- Bed of a 300 mm linear slide, 550 long, on a machine's flat bed that is drilled to suit. 600 a year.
- Datum: underside, centre line, motor end; x along, z up.
- Two rails, 20 wide and 483 long, from x 43, centred on y ±55, undersides at z 16. Eight M5 screws each from x 63, pitch 60. Parallel within 0.015.
- Two bearing seats, also on z 16, reaching down to z 10 within y ±28. Screws at y ±55: M6 at x 8 and 33, M8 at x 536. Dowels of 5 at y ±48.5, x 20.5 and 544.5.
- A plate on each end: M4 at y ±82.5, z 35.5 and y ±80, z 4.
- The carriage sweeps above z 42 outside y ±76. Its guide blocks, from y ±34 to ±76, sweep above z 22.
- Sensor brackets with M3 screws, movable along both sides.
- Load 50 kg; in an overrun 6.6 kN along x at z 53 on either seat.
- Dry, dusty hall.

The section is constant and 600 pieces use 330 m a year, so I extrude it in 6063-T6 and mill only what must be true. The underside comes first; both rail seats and their shoulders then share one set-up, which keeps the rails parallel.

Each shoulder stands 4 mm high on the rail's outer side, so a rail is clamped against it before its screws are tightened. Under the screws the pads are solid down to the underside, which gives the M8 threads 16 mm of metal. Between them the floor drops to 9 mm and clears the seats by 1 mm. The side walls rise to z 41, 1 mm under the carriage.

A T-slot in each side, 3.2 mm at the mouth and 5.8 inside, takes M3 square nuts. For the machine's bed there are 5.5 mm counterbored holes from above and M6 threads from below, both at 120 pitch. An 8 mm dowel hole and a slot on the centre line locate it. Anodising protects the surface.

The model, in FreeCAD:

```python
"""Base."""

import math

import FreeCAD as App
import Part
from FreeCAD import Vector

PIN_LEAD_IN = 0.3


class Tap:
    def __init__(self, d, depth, drilled, mouth):  # thread, its depth, depth of the core hole, diameter of the lead-in
        self.d, self.depth, self.drilled, self.mouth = d, depth, drilled, mouth


class Ream:
    def __init__(self, d, depth, lead_in=PIN_LEAD_IN):
        self.d, self.depth, self.lead_in = d, depth, lead_in


class Clear:
    def __init__(self, d, depth, head, sunk):  # through hole; counterbore's diameter and depth
        self.d, self.depth, self.head, self.sunk = d, depth, head, sunk


CORE = {3: 2.5, 4: 3.3, 5: 4.2, 6: 5.0, 8: 6.8}
REAM_STOCK, REAM_ROOM = 0.2, 0.5  # the drill before a reamer is so much smaller, and goes so much deeper
PRESS = 0.03
PIN_D = 5
PIN_SET = 6
WIDTH = 175
HALF = WIDTH / 2
PLATE_T = 15
BASE_L = 550
WALL_TOP, WALL_KNEE, WALL_CROWN = 41, 34.5, 84.5
WAIST = [(HALF, 7, 1), (HALF - 1.7, 9, 3.5), (HALF, 16.5, 3)]  # shallow flute near the foot: y, z, radius
CORNER_SCREWS = [(82.5, 35.5), (80, 4)]  # upper and lower, y and z
RAIL_W = 20
RAIL_Y = 55
RAIL_X = 58
RAIL_END, RAIL_PITCH, RAIL_HOLES = 20, 60, 8
FLOOR_Z, SEAT_Z, PAD_Y, SHOULDER_Z, WALL_Y = 9, 16, 43, 20, 78.5
SHOULDER_Y = RAIL_Y + RAIL_W / 2
SLOT_Z, SLOT_MOUTH, SLOT_LIP, SLOT_ROOM, SLOT_DEPTH = 21.5, 3.2, 1.5, 5.8, 4.3  # T-slot for DIN 562 M3 square nuts, slid in with the end plate off
VOID = [(63, 4, 2), (75, 4, 2), (75, 15, 2), (69.5, 15, 2), (66.5, 11.5, 2), (63, 11.5, 2)]
RAIL_TAP, FOOT_TAP, CORNER_TAP = Tap(5, 11, 13, 5.6), Tap(6, 10.5, 12.5, 6.6), Tap(4, 12, 14, 4.6)
SUPPORT_TAP = Tap(8, SEAT_Z + 3, SEAT_Z + 5, 8.6)  # right through
PIN_PRESSED = Ream(PIN_D - PRESS, PIN_SET)
MOUNT_PITCH, MOUNT_ROWS = 120, 4  # holes for the host machine
MOUNT_X = [BASE_L / 2 + MOUNT_PITCH * (k - (MOUNT_ROWS - 1) / 2) for k in range(MOUNT_ROWS)]
MOUNT_HOLE, MOUNT_HOLE_Y = Clear(5.5, FLOOR_Z, 10, 5.5), 32
MOUNT_TAP, MOUNT_TAP_Y = Tap(6, 11, 13, 6.6), 49
DATUM_HOLE, DATUM_SLOT_L = Ream(8, 5), 12  # 8 H7
SUPPORT_L = 23
FIXED_SCREWS_X, FIXED_PIN_X, SUPPORT_SCREW_X, SUPPORT_PIN_X, FOOT_PIN_Y = (8, 33), 20.5, 9, 17.5, 48.5


def pair(y, z):
    """Two places on an end face, left and right."""
    return [(y, z), (-y, z)]


def rows(xs, y):
    """Places on a level face, in a near and a far row."""
    return [(x, y) for x in xs] + [(x, -y) for x in reversed(xs)]


def mirrored(half):
    return half + [(-y, *rest) for y, *rest in reversed(half)]


RAIL_HOLES_X = [RAIL_END + RAIL_PITCH * k for k in range(RAIL_HOLES)]
BASE_RAIL_TAPS = rows([RAIL_X - PLATE_T + x for x in RAIL_HOLES_X], RAIL_Y)
BASE_FOOT_TAPS = rows(FIXED_SCREWS_X, RAIL_Y)
BASE_SUPPORT_TAPS = rows([BASE_L - SUPPORT_L + SUPPORT_SCREW_X], RAIL_Y)
BASE_PINS = rows([FIXED_PIN_X, BASE_L - SUPPORT_L + SUPPORT_PIN_X], FOOT_PIN_Y)
CORNERS = [p for corner in CORNER_SCREWS for p in pair(*corner)]


def front(x):
    """An end face that looks toward the motor."""
    return App.Placement(Vector(x, 0, 0), App.Rotation(Vector(0, -1, 0), Vector(0, 0, 1), Vector(-1, 0, 0), "ZXY"))


def back(x):
    return App.Placement(Vector(x, 0, 0), App.Rotation(Vector(0, 1, 0), Vector(0, 0, 1), Vector(1, 0, 0), "ZXY"))


def top(z):
    return App.Placement(Vector(0, 0, z), App.Rotation())


def under(z):
    return App.Placement(Vector(0, 0, z), App.Rotation(Vector(1, 0, 0), 180))


def outline(corners):
    """A face from corners (x, y, radius)."""
    points = [Vector(x, y, 0) for x, y, _ in corners]
    bends = []  # start, middle and end of each corner
    for k, corner in enumerate(points):
        radius = corners[k][2]
        if not radius:
            bends.append((corner, corner, corner))
            continue
        before = (points[k - 1] - corner).normalize()
        after = (points[(k + 1) % len(points)] - corner).normalize()
        angle = before.getAngle(after) / 2
        reach = radius / math.tan(angle)
        middle = corner + (before + after).normalize() * (radius / math.sin(angle) - radius)
        bends.append((corner + before * reach, middle, corner + after * reach))
    edges = []
    for k, (start, middle, end) in enumerate(bends):
        if corners[k][2]:
            edges.append(Part.Arc(start, middle, end).toShape())
        edges.append(Part.LineSegment(end, bends[(k + 1) % len(bends)][0]).toShape())
    return Part.Face(Part.Wire(edges))


def turned(profile):
    """A solid of revolution about z from points (radius, z)."""
    points = [Vector(r, 0, z) for r, z in profile]
    face = Part.Face(Part.makePolygon(points + points[:1]))
    return face.revolve(Vector(0, 0, 0), Vector(0, 0, 1), 360)


def mouth(d, lead_in):
    return [(0, 0), (d / 2 + lead_in, 0), (d / 2, -lead_in)]


def drill_point(d, depth):
    return [(d / 2, -depth), (0, -depth - d / 2 / math.tan(math.radians(59)))]


def room(hole):
    """The profile of a tapped, reamed or clearance hole, from its face at z = 0 downward."""
    r = hole.d / 2
    if isinstance(hole, Tap):
        core = CORE[hole.d]
        return mouth(hole.d, hole.mouth / 2 - r) + [(r, -hole.depth), (core / 2, -hole.depth)] + drill_point(core, hole.drilled)
    if isinstance(hole, Ream):
        core = round(hole.d - REAM_STOCK, 1)
        return mouth(hole.d, hole.lead_in) + [(r, -hole.depth), (core / 2, -hole.depth)] + drill_point(core, hole.depth + REAM_ROOM)
    head = [(hole.head / 2, 0), (hole.head / 2, -hole.sunk), (r, -hole.sunk)]
    return [(0, 0), *head, (r, -hole.depth), (0, -hole.depth)]


def holes(part, face, places, hole):
    """Cuts a pattern of holes into the part."""
    cutter = turned(room(hole))
    spots = [face * App.Placement(Vector(x, y, 0), App.Rotation()) for x, y in places]
    return part.cut([cutter.transformed(spot.toMatrix()) for spot in spots])


def base_section():
    lip, floor = HALF - SLOT_LIP, HALF - SLOT_DEPTH
    slot = [(HALF, -SLOT_MOUTH / 2, 0.4), (lip, -SLOT_MOUTH / 2, 0.4), (lip, -SLOT_ROOM / 2, 0.4), (floor, -SLOT_ROOM / 2, 0.4)]
    slot = [(y, SLOT_Z + z, r) for y, z, r in slot] + [(y, SLOT_Z - z, r) for y, z, r in reversed(slot)]
    wall = [(HALF, WALL_KNEE, 3), (WALL_CROWN, WALL_TOP, 1), (WALL_CROWN - 3, WALL_TOP, 1), (WALL_Y, WALL_TOP - 4, 1), (WALL_Y, SHOULDER_Z, 2)]
    pad = [(SHOULDER_Y, SHOULDER_Z, 0), (SHOULDER_Y, SEAT_Z, 0), (PAD_Y, SEAT_Z, 0), (PAD_Y, FLOOR_Z, 3)]
    section = outline(mirrored([(HALF, 0, 0), *WAIST, *slot, *wall, *pad]))
    voids = [outline([(side * y, z, r) for y, z, r in VOID[::side]]) for side in (1, -1)]
    return section.cut(voids).Faces[0]


def datum_slot():
    x, r = MOUNT_X[-1], DATUM_HOLE.d / 2
    reach = DATUM_SLOT_L / 2
    straight = reach - r
    a, b = Vector(x - straight, -r, 0), Vector(x + straight, -r, 0)
    c, d = Vector(x + straight, r, 0), Vector(x - straight, r, 0)
    wire = Part.Wire([
        Part.LineSegment(a, b).toShape(),
        Part.Arc(b, Vector(x + reach, 0, 0), c).toShape(),
        Part.LineSegment(c, d).toShape(),
        Part.Arc(d, Vector(x - reach, 0, 0), a).toShape(),
    ])
    return Part.Face(wire).extrude(Vector(0, 0, DATUM_HOLE.depth))


base = base_section().transformed(back(0).toMatrix()).extrude(Vector(BASE_L, 0, 0))
base = holes(base, top(SEAT_Z), BASE_RAIL_TAPS, RAIL_TAP)
base = holes(base, top(SEAT_Z), BASE_FOOT_TAPS, FOOT_TAP)
base = holes(base, top(SEAT_Z), BASE_SUPPORT_TAPS, SUPPORT_TAP)
base = holes(base, top(SEAT_Z), BASE_PINS, PIN_PRESSED)
base = holes(base, top(FLOOR_Z), rows(MOUNT_X, MOUNT_HOLE_Y), MOUNT_HOLE)
base = holes(base, under(0), rows(MOUNT_X, MOUNT_TAP_Y), MOUNT_TAP)
base = holes(base, under(0), [(MOUNT_X[0], 0)], DATUM_HOLE)
base = base.cut(datum_slot())
base = holes(base, front(0), CORNERS, CORNER_TAP)
base = holes(base, back(BASE_L), CORNERS, CORNER_TAP)

result = base
Part.show(result)
```
